A robot mower's nose runs on one smooth roller, 76 mm in diameter, made of two identical halves that meet at its middle plane. Design the half.

From the middle plane outward: a sealed 608 bearing (8 × 22 × 7 mm) stands from 13 to 20 mm. Its inner ring is held on an 8 mm axle by washers up to 15 mm across, which must not rub on the roller. The bent rod that carries the axle leaves the space free to 30 mm, beyond a radius of 14 mm.

The whole roller takes 160 N when somebody leans on the mower, and turns at about 100 rpm. It swivels on the lawn, so its edges must not dig in. Mud, sand and water are constant. We need 40,000 halves a year.

Polypropylene suits this: mud sticks poorly to it, water does not swell it, and two halves can be welded on a hot plate. Splitting the roller at its middle lets a plain two-plate mould form a hollow body with walls of about 3 mm instead of a solid lump that would sink.

Two rings reach the joint, the tread (radius 35 to 38 mm) and the hub (9.9 to 13.4 mm), so the weld closes both. A sloping web near the outer end joins them beside the bearing.

The hot plate takes about 0.5 mm off each half. If the rings ended on the middle plane, the roller would come out 1 mm short, with each bearing 0.5 mm too far in, so both rings are moulded 0.5 mm beyond it. The bead that the weld squeezes out is trimmed off the tread. In the hub's bore it stays, since the axle runs 5.9 mm from the wall there.

The tread falls from 38 to 36.8 mm radius over 15 mm, then rounds off to the end face at 24 mm. That spares the turf when the roller swivels.

The seat is bored after moulding to 21.95 mm, a light press on the bearing, against a shoulder at 13 mm. Half the load on it is 80 N / (22 × 7) = 0.5 MPa. The sprue fills the hub through a diaphragm, which is drilled out.

CAD program (build123d, mm):

```python
"""Roller half."""

from build123d import *

ROLLER_R, ROLLER_HALF = 38, 24
ROLLER_BORE = 19.5  # behind each bearing
CASTER_BEARING, ROLLER_BEARING = (8, 22, 7), 13  # ISO 15 size 608 and where it stands
SEAT_GRIP = 0.05  # by which the bored seat is smaller than its bearing
WELD_MELT = 0.5  # length of both rings beyond the middle plane, which the hot plate melts off


def seat_wall(d, floor, mouth):
    """The wall (r, z) of a bored seat for a bearing of that diameter."""
    return [((d - SEAT_GRIP) / 2, z) for z in (floor, mouth)]


hub = ROLLER_BEARING + CASTER_BEARING[2] + 0.5
with BuildPart() as half:
    with BuildSketch(Plane.XZ):
        with BuildLine():
            Polyline((ROLLER_R - 1.2, 15), (ROLLER_R, -WELD_MELT), (ROLLER_R - 3, -WELD_MELT), (ROLLER_R - 4.2, 15))
            RadiusArc((ROLLER_R - 4.2, 15), (ROLLER_R - 10.5, ROLLER_HALF - 3), -6.6)
            Polyline((ROLLER_R - 10.5, ROLLER_HALF - 3), (13.7, hub - 2.8), (13.4, -WELD_MELT), (9.9, -WELD_MELT), (ROLLER_BORE / 2, ROLLER_BEARING), *seat_wall(CASTER_BEARING[1], ROLLER_BEARING, hub - 0.5), (11.5, hub), (14, hub), (ROLLER_R - 10.5, ROLLER_HALF))
            RadiusArc((ROLLER_R - 10.5, ROLLER_HALF), (ROLLER_R - 1.2, 15), 9.6)
        make_face()
    revolve(axis=Axis.Z)

result = half.part
```
